Each door leaf of a shuttle bus has a curved pane glued to its outside, and between pane and aluminium frame goes a border that hides frame and adhesive. Widths are from the leaf's middle, heights from the road. The frame's face is an arc of 12 m radius, furthest out at 1,130 high. Its uprights cover 282 to 322 either side; its rails cover 670 to 710 and 2,260 to 2,300. A lower panel ends at 688. The pane weighs 11.7 kg and sits on a 22 mm wide bead along its edge, 298 out. A guide track crosses behind the leaf at 2,170, 25 high, and must not show. Sun and rain; 80 a year.

The border has to bend with the leaf, keep its colour behind glass in full sun, and carry the pane. I have 3 mm aluminium sheet rolled to the frame's single curve, about 26 mm deep over the height, then rout the outline and the window, and powder-coat it with outdoor polyester.

ASA sheet would be lighter, but it fails in the sun. From 20 to 80 °C the ASA grows about 7 mm more over its height than the aluminium frame, and the 0.1 mm film of glue between them can't take that up: the border bows, or tears loose with the pane. An aluminium border grows with the frame. It weighs 2.3 kg, 1.4 kg more than one of ASA.

It is 596 mm wide and runs from 693 to 2,268 high, which leaves 5 mm to the lower panel. Its sides lap the uprights by 16 mm. At the sides most of the pane's bead lies over that lap, so the weight passes almost straight through the sheet into the frame and hardly bends it.

The window is 490 mm wide, so the border reaches 37 mm past the uprights' inner edges and hides them. It ends at 2,110 at the top, 47 mm below the track. That makes the top band 158 mm deep against 67 mm at the bottom. Its corners have a 35 mm radius.

The border lies behind the pane's bead, so from outside it doesn't hide that adhesive, and sun through clear glass weakens the bead's hold. I therefore ask the pane's designer for a black fired-on edge, 25 mm wide, all round the pane's inner face; that covers the bead with 3 mm to spare. It has to be printed before the glass is toughened, so it is ordered with the pane. The border stays as it is.

CAD program (OpenSCAD, mm):

```openscad
// Leaf surround.

$fn = 96;

BOND = 0.1;
HALF_WIDTH = 1062;
WAIST = 1130;
SIDE_R = 12000;
DOORWAY = 680;
SCREEN_BORDER = 3;

LEAF_MID = 690;
LEAF_TOP = 2300;
SEAL_W = 21.5;
SQUEEZE = 3.5;
LEAF_W = DOORWAY + 2 * SQUEEZE;  // shut, the edge seals press on each other and on the jambs
STILE = [35, 40, 2.5];  // the frame's section
LEAF_FACE = 2;  // its face lies this far under the body's line when shut
STILE_X = LEAF_W / 2 - SEAL_W - STILE[1] / 2;
GLAZED = STILE_X - 4;
ON_FRAME = LEAF_FACE - BOND;

function pair(v) = [-v, v];

// The side's arc at a depth, as points (y, z) from one height to another.
function side_arc(depth, from, to) = [
    for (i = [0:$fn])
        let (z = from + (to - from) * i / $fn)
        [SIDE_R - HALF_WIDTH - sqrt(pow(SIDE_R - depth, 2) - pow(z - WAIST, 2)), z]
];

module through_side() {
    rotate([90, 0, 0])
        translate([0, 0, 700])
            linear_extrude(500)
                children();
}

module panel(u, v, r) {
    offset(r)
        offset(delta = -r)
            translate([u[0], v[0]])
                square([u[1] - u[0], v[1] - v[0]]);
}

// A panel that follows the side of the centre module.
module side_panel(u, v, depth, thickness) {
    rotate([90, 0, 90])
        translate([0, 0, u[0]])
            linear_extrude(u[1] - u[0])
                polygon(concat(
                    side_arc(depth, v[0], v[1]),
                    side_arc(depth + thickness, v[1], v[0])
                ));
}

module leaf_light() {
    panel(pair(245), [LEAF_MID + 70, 2110], 35);
}

LEAF_SURROUND = [pair(GLAZED), [LEAF_MID + 3, LEAF_TOP - 32]];

// rolled aluminium sheet, which grows with the frame
module leaf_surround() {
    difference() {
        side_panel(LEAF_SURROUND[0], LEAF_SURROUND[1], ON_FRAME - SCREEN_BORDER, SCREEN_BORDER);
        through_side() leaf_light();
    }
}

leaf_surround();
```
